This part closes the gear housing of a drilling head and hangs the whole head on a drill press quill. Depths are from the joint with the housing, positive toward the machine.

Housing: 70 mm bore, free for 18 mm inward; M6 threads on a 90 mm square; outline a 164 mm circle cut to 120 mm. Grease nipple, M6 taper thread, at (-58, -27) from the axis.

Drive bearing 25 x 47 x 12 mm, rear face at 5 mm, with a DIN 472 circlip. Its spindle ends at 8 mm.

Quill 55 mm, plain for 40 mm. The machine's nose, 40 mm across, stands up to 22 mm out of it, and a shank's shoulder 2 mm more; neither may touch our spindle. A split collar, 60 mm bore and 30 mm long, must squeeze this part onto the quill.

Thrust is 1,200 N, tilting moment 38 N m. We need 300 a year.

A wide plate with a slender neck wastes most of a solid blank, so I sand-cast it round a core and turn it all over. Ductile iron lets the clamping jaws flex where grey iron might crack.

The quill's seat has to lie more than 8 + 2 + 22 = 32 mm behind the joint. I put it at 35 mm. The socket is 34 mm deep, which puts the neck's end at 69 mm. Four slits, 6 mm wide and 33 mm long, divide it into jaws 2.5 mm thick. Outside, they measure 59.94 mm for the collar, and a step up to 62 mm keeps the collar over the slits. Ahead of the quill the bore narrows to 42 mm: that step takes the thrust and still clears the machine's nose.

The 13 mm spigot, 69.94 mm across, centres the cover in the housing. It is turned in the same chucking as the 47 mm bearing seat, so the two run true. The plate is 7 mm thick and 117 mm wide.

The part in CadQuery (millimetres):

```python
"""Back cover. z = 0 is the joint with the housing and +z points into the housing, so the brief's depths are -z here."""

import cadquery as cq

RUN = 0.06
EDGE = 0.5
DRIVE_BEARING_D, DRIVE_BEARING_WIDTH = 47, 12
COVER_CLIP_GROOVE_D, COVER_CLIP_GROOVE_W = 49.5, 1.85
BLOCK_D = 164
GEAR_ROOM_D = 70
COVER_SCREW_SQUARE = 90
NIPPLE_AT = (-58, -27)
NIPPLE_THREAD = 6
COVER_W, COVER_T, NECK_D, NECK_END = 117, 7, 62, 69
QUILL_D, QUILL_L, JAWS, JAW_GAP, JAW_L = 55, 34, 4, 6, 33  # slit socket for a 55 mm quill
JAWS_D = 60  # the step up to the neck is the shoulder that keeps the collar over the slits
SPIGOT_L, NECK_BORE, COVER_SEAT_END, COVER_HOLE_D = 13, 42, 5, 6.6
COLLAR_L = 30


def turned(*outline):
    """Revolves an outline of (diameter, z) about the z axis."""
    return (cq.Workplane("XZ").polyline([(d / 2, z) for d, z in outline]).close()
            .revolve(360, (0, 0, 0), (0, 1, 0)))


def rims(part, *circles):
    """The circular edges at each (diameter, z)."""
    return part.edges("%CIRCLE").filter(
        lambda e: any(abs(2 * e.radius() - d) + abs(e.Center().z - z) < 0.001 for d, z in circles))


spigot_d, jaws_d, seat_d = GEAR_ROOM_D - RUN, JAWS_D - RUN, DRIVE_BEARING_D
cover = turned((seat_d, SPIGOT_L), (spigot_d, SPIGOT_L), (spigot_d, 0), (BLOCK_D, 0), (BLOCK_D, -COVER_T),
               (NECK_D, -COVER_T), (NECK_D, COLLAR_L - NECK_END), (jaws_d, COLLAR_L - NECK_END),
               (jaws_d, -NECK_END), (QUILL_D, -NECK_END), (QUILL_D, QUILL_L - NECK_END),
               (NECK_BORE, QUILL_L - NECK_END), (NECK_BORE, -COVER_SEAT_END), (seat_d, -COVER_SEAT_END))
cover = rims(cover, (seat_d, SPIGOT_L), (spigot_d, SPIGOT_L), (BLOCK_D, 0), (BLOCK_D, -COVER_T),
             (jaws_d, -NECK_END), (QUILL_D, -NECK_END)).chamfer(EDGE)

clip_groove = (cq.Workplane("XY", origin=(0, 0, DRIVE_BEARING_WIDTH - COVER_SEAT_END))
               .circle(COVER_CLIP_GROOVE_D / 2).extrude(COVER_CLIP_GROOVE_W))
slits = (cq.Workplane("XY", origin=(0, 0, -NECK_END))
         .polarArray(QUILL_D / 2, 180 / JAWS, 360, JAWS)
         .rect(2 * JAW_GAP, JAW_GAP).extrude(JAW_L))

result = (
    cover.cut(clip_groove)
    .intersect(cq.Workplane("XY").box(2 * BLOCK_D, COVER_W, 3 * NECK_END))
    .copyWorkplane(cq.Workplane("XY"))
    .rarray(COVER_SCREW_SQUARE, COVER_SCREW_SQUARE, 2, 2).hole(COVER_HOLE_D)
    .pushPoints([NIPPLE_AT]).hole(NIPPLE_THREAD)
    .cut(slits)
)
```
